This part closes the top of a 630 A busway section and holds its outlet moulding down. Datum: x from the section's closed end, y from its centreline; mm.

- It lies on two side channels whose outer edges are at y = ±68. Their M6 nuts are at y = ±25, x = 48, 92, 182, 587 and 631. Either channel may stand 1.15 out of place sideways.
- The outlet, 120 x 100 and centred at x = 354, passes through it.
- Four lugs on the outlet, at y = ±35.5 and reaching to x = 354 ± 69, bear on its underside when a plug binds: 200 N in all.
- An end cap, 149 wide inside, slides over it as far as x = 66. The cap's inner bend ends at x = 3.
- The next joint's parts begin at x = 680.
- An earth bolt at one side limits its depth to 18 below its top face.
- Only one channel is earthed directly; the cover bonds the other to it. Both are bare of powder round their nuts.
- It must survive 750 °C for 90 minutes.
- 2,000 a year.

The fire rules out aluminium, so I take 1.52 galvanised steel, laser cut with two bends and powder coated. The underside is masked round each screw hole, so that bare zinc meets the channels' bare seats. No dedicated tool is needed.

It is a shallow channel 145 wide, from x = 3 to 678. The 14 lips turn down outside the flanges. Their inner bends start 69.5 from the centreline, clear of a flange that stands at 69.15.

The ten screw holes are slots, 9 across the run by 6.6. An M6 screw can so move 1.5 either way, more than the channels' 1.15.

The opening is 121.2 x 101.2, which leaves 0.6 round the outlet and metal over all four lugs.

The lips also make beams of the narrow strips beside the opening. Between the screws at x = 182 and 587, each strip carries two lugs of 50 N. The worse one is 168 from its screw, which reacts with 42.5 N: 7.1 N m on about 79 mm³, or 90 MPa. This steel usually yields well above 140.

The model, in build123d:

```python
"""Top cover: a shallow channel with the socket's opening."""

from build123d import *

SHEET = 1.52  # 16 gauge
BEND_R = 1.5
M6_CLEAR = 6.6
WIDTH = 145
COVER_START = SHEET + BEND_R  # clear of the cap's bends
HOUSING_END = 678
LIP = 14
SCREW_Y = 25
SCREW_SLOT = (9, M6_CLEAR)  # across, under the head: room for a channel up to 1.5 out of place
CAP_SCREW_X = 48
COVER_SCREW_X = (92, 182, 587, 631)
SCREW_X = (CAP_SCREW_X, *COVER_SCREW_X)
TAP_X = 354
SOCKET_L = 120
SOCKET_W = 100
SOCKET_R = 2
SOCKET_PLAY = 0.6


def folded(plane, corners, radii=None, thickness=SHEET):
    """Section of a bent sheet whose middle runs through the corners; radii are the inside ones."""
    radii = radii or [BEND_R] * (len(corners) - 2)
    with BuildSketch(plane) as section:
        with BuildLine():
            FilletPolyline(*corners, radius=[r + thickness / 2 for r in radii])
        trace(line_width=thickness)
    return section.sketch


def screw_places(stations):
    return [(x, y) for x in stations for y in (-SCREW_Y, SCREW_Y)]


def make_bottom_cover():
    """A shallow channel, drawn lips down with its outer face at z = 0."""
    y, z = (WIDTH - SHEET) / 2, -SHEET / 2
    with BuildPart() as cover:
        section = folded(Plane.YZ.offset(COVER_START), [(-y, -LIP), (-y, z), (y, z), (y, -LIP)])
        extrude(section, HOUSING_END - COVER_START, dir=(1, 0, 0))
        with BuildSketch(), Locations(*screw_places(SCREW_X)):
            SlotOverall(*SCREW_SLOT, rotation=90)
        extrude(amount=-SHEET, mode=Mode.SUBTRACT)
    return cover.part


with BuildPart() as cover:
    add(make_bottom_cover())
    with BuildSketch(), Locations((TAP_X, 0)):
        RectangleRounded(SOCKET_L + 2 * SOCKET_PLAY, SOCKET_W + 2 * SOCKET_PLAY, SOCKET_R)
    extrude(amount=-SHEET, mode=Mode.SUBTRACT)

result = cover.part
```
